We need 2,000 left side beams a year for a spraying quadcopter. Each joins the front and rear arm brackets and carries half the tank.

Datum: beam centre; x outward, y aft along the beam, z up, in mm. The bracket faces cross the axis at y ±215, parallel, leaning 20° from square, the upper edge forward. From each a tongue 64.5 high and 22 wide reaches 84 inside. Only a 4 mm plate along the outer wall is that high: behind it the bosses stay within z ±29 and the ribs within ±25, clear of the hollow's inner fillets and of the screws from above. Its M6 threads face inward at x −10: in front at y −211 and −153, z 21, and y −196 and −139, z −21. The rear pattern is the front one turned half round about x.

Arm clips screw to the outer side at y ±35, with a blade rest between them. The front clip's four screws are at y −50.7, z 12.3; y −32.8, z 18.8; y −37.0, z −25.3; and y −19.2, z −18.8. The rear clip's are these turned half round about x. The rest's two are at y −9.9, z 27.3 and y 8.9, z −24.4. Tank rail screws enter the top at y −182 and 57, x −7, and a cover screw at y 184, x 0. Cable clips sit inside at y −125 and 45, z 16.

Thrust bends the beam by up to 245 N m; yawing twists it by about 110 N m. It gets wet with spray.

Twist calls for a closed section, and the tongues call for a hollow one. I extrude a 30 × 70 mm box in 6061-T6, mitre both ends at 20°, drill and anodise it.

The inner wall is 5 mm thick because the four M6 screws at each end pass the twist through it. The other walls are 2.5 mm. That leaves a hollow of 22.5 × 65 mm, which clears the tongue by 0.5 mm each way.

The section modulus is about 9,800 mm³, so 245 N m gives 25 MPa in the plain box. Twist of 110 N m adds about 12 MPa of shear in the thin walls.

The M6 holes are 6.6 mm. Clips, rest, rail and cover use thread-forming screws in plain pilot holes, so nothing needs tapping. The pilots are 3.3 mm for the clips and rest, 2.3 mm in the thin top and 2.5 mm in the thick inner wall.

The part in build123d (millimetres):

```python
"""Left beam."""

from math import cos, radians, sin
from build123d import *

UP = (0, 0, 1)
DOWN = (0, 0, -1)
LEFT = (1, 0, 0)
SIDES = (1, -1)
CUT = Mode.SUBTRACT
WALL = 2.5
CLEARANCE = {3: 3.4, 4: 4.5, 5: 5.5, 6: 6.6}
BOSS_PILOT = 2.3
SHEET_PILOT = 3.3
DEEP_PILOT = 2.5  # for a screw 2.9 in thick aluminium
HINGE_X, HINGE_Y, MID_Z, STEP = 238, 276, 538, 53
PITCH = 8
SLOPE = 12
TUBE_OFFSET = 14
BEAM_X, BEAM_W, BEAM_H, BEAM_WALL, BEAM_LENGTH = 185, 30, 70, 2.5, 430
BEAM_INNER_WALL, BEAM_FILLET = 5, 3  # the inner wall takes the frame's twist from the tongues' screws
WEB_X = BEAM_X + BEAM_W / 2 - HINGE_X
TONGUE_ROW = 21
TONGUE_SCREWS = [(4, TONGUE_ROW), (62, TONGUE_ROW), (19, -TONGUE_ROW), (76, -TONGUE_ROW)]  # along the beam from its end, and above its middle
CABLE_CLIP_Y = (-125, 45)
CABLE_CLIP_Z = 16
CLIP_Y = 232
CLIP_WALL = 4
CLIP_SCREWS = [(y, s * 9.5) for y in (-62, -102) for s in SIDES]
REST_SCREWS = (29, -26)
RAIL_SCREW_X, RAIL_SCREWS = -7, (-182, 57)  # across and along the beam
RAIL_TAB_T = 3.5
WING_SCREW = 184  # along the beam


def seat(x=0.0, y=0.0, z=0.0, up=UP):
    """A place on a face, its z out of the face: for a hole, and for the screw that goes in."""
    return Location(Plane((x, y, z), z_dir=up))


def polar(radius, angle):
    return radius * cos(radians(angle)), radius * sin(radians(angle))


def spot(place, x=0.0, y=0.0, z=0.0):
    return (place * Pos(x, y, z)).position


def way(place, x=0.0, y=0.0, z=0.0):
    return (spot(place, x, y, z) - place.position).normalized()


def within(frame, place):
    return frame.inverse() * place


def each(frames, places):
    return [frame * place for frame in frames for place in places]


NOSE = Pos(0, -HINGE_Y, MID_Z + STEP) * Rot(PITCH, 0, 0)
TAIL = Pos(0, HINGE_Y, MID_Z - STEP) * Rot(PITCH, 0, 0) * Rot(0, 0, 180)
BEAMS = [Pos(s * BEAM_X, 0, MID_Z) * Rot(-SLOPE, 0, 0) for s in SIDES]
CLIPS = [end * Pos(s * (HINGE_X + TUBE_OFFSET), CLIP_Y, 0) * Location(Plane((0, 0, 0), (s, 0, 0), (0, -s * up, 0))) for end, up in ((NOSE, 1), (TAIL, -1)) for s in SIDES]
RESTS = [Pos(s * (BEAM_X + BEAM_W / 2), 0, MID_Z) * Rot(PITCH, 0, 0) * Location(Plane((0, 0, 0), (s, 0, 0), (0, -s, 0))) for s in SIDES]
CABLE_CLIPS = [beam * Location(Plane((-s * BEAM_W / 2, y, CABLE_CLIP_Z), DOWN, (-s, 0, 0))) for beam, s in zip(BEAMS, SIDES) for y in CABLE_CLIP_Y]
BEAM_SEATS = [beam * seat(-s * BEAM_W / 2, end * (along - BEAM_LENGTH / 2), end * z, (-s, 0, 0)) for end in SIDES for beam, s in zip(BEAMS, SIDES) for along, z in TONGUE_SCREWS]
CLIP_FOOT = WEB_X - TUBE_OFFSET
CLIP_SEATS = [seat(CLIP_FOOT + CLIP_WALL, y, z, LEFT) for y, z in CLIP_SCREWS]
REST_SEATS = [seat(CLIP_WALL, y, 0, LEFT) for y in REST_SCREWS]
RAIL_SEATS = [beam * Pos(s * RAIL_SCREW_X, y, BEAM_H / 2 + RAIL_TAB_T) for beam, s in zip(BEAMS, SIDES) for y in RAIL_SCREWS]
WING_SEATS = each(BEAMS, [Pos(0, WING_SCREW, BEAM_H / 2 + WALL)])


def outline(corners, plane=Plane.XY):
    """A sketch through corners (x, y) or (x, y, radius)."""
    with BuildSketch(plane) as sketch:
        Polygon(*[c[:2] for c in corners], align=None)
        for x, y, radius in (c for c in corners if len(c) > 2):
            fillet(sketch.vertices().sort_by_distance((x, y, 0))[0], radius)
    return sketch.sketch


def both_sides(half):
    """The corners of an outline that is alike left and right."""
    return [*half, *[(-c[0], *c[1:]) for c in reversed(half) if c[0]]]


def turned(profile, place=Location(), mode=Mode.ADD):
    """Revolves corners (radius, z) about the place's z."""
    revolve(outline(profile, Plane(place * Location(Plane.XZ))), Axis(place.position, way(place, z=1)), mode=mode)


def hole(place, d, depth, under=0.0, **more):
    """A drilled hole that starts `under` below a seat; the drill's point comes on top of its depth."""
    return dict(at=tuple(spot(place, z=-under)), along=tuple(way(place, z=-1)), d=d, depth=depth, **more)


def drill(holes):
    for h in holes:
        r, deep = h.get("ream", h["d"]) / 2, h["depth"]
        mouth = [(h["tap"] / 2, 0), (h["tap"] / 2, -h["tap_depth"]), (r, -h["tap_depth"])] if "tap" in h else [(r, 0)]
        if "countersink" in h:
            mouth = [(h["countersink"] / 2, 0), (mouth[0][0], mouth[0][0] - h["countersink"] / 2), *mouth[1:]]
        turned([(0, 0), *mouth, (r, -deep), (0, -deep - 0.6 * r)], seat(*h["at"], up=-Vector(h["along"])), CUT)


BEAM_SECTION = both_sides([(BEAM_W / 2, -BEAM_H / 2, 2), (BEAM_W / 2, BEAM_H / 2, 2)])


def beam_hollow(side):
    inner, outer, top = side * (BEAM_INNER_WALL - BEAM_W / 2), side * (BEAM_W / 2 - BEAM_WALL), side * (BEAM_H / 2 - BEAM_WALL)
    return [(outer, -top, 0.5), (outer, top, 0.5), (inner, top, BEAM_FILLET), (inner, -top, BEAM_FILLET)]


def side_beam_holes(side):
    def own(seats):
        return [within(BEAMS[side < 0], s) for s in seats if s.position.X * side > 0]
    return ([hole(s, CLEARANCE[6], 6) for s in own(BEAM_SEATS)]
            + [hole(s, SHEET_PILOT, 6, CLIP_WALL) for s in own(each(CLIPS, CLIP_SEATS) + each(RESTS, REST_SEATS))]
            + [hole(s, BOSS_PILOT, 6, under) for seats, under in ((RAIL_SEATS, RAIL_TAB_T), (WING_SEATS, WALL)) for s in own(seats)]
            + [hole(s, DEEP_PILOT, 6) for s in own(CABLE_CLIPS)])


side = 1

with BuildPart() as part:
    extrude(outline(BEAM_SECTION, Plane.XZ), BEAM_LENGTH, both=True)
    extrude(outline(beam_hollow(side), Plane.XZ), BEAM_LENGTH, both=True, mode=CUT)
    for end in SIDES:
        split(bisect_by=Plane((0, end * BEAM_LENGTH / 2, 0), z_dir=(0, *polar(end, PITCH + SLOPE))), keep=Keep.BOTTOM)
    drill(side_beam_holes(side))

result = part.part
```
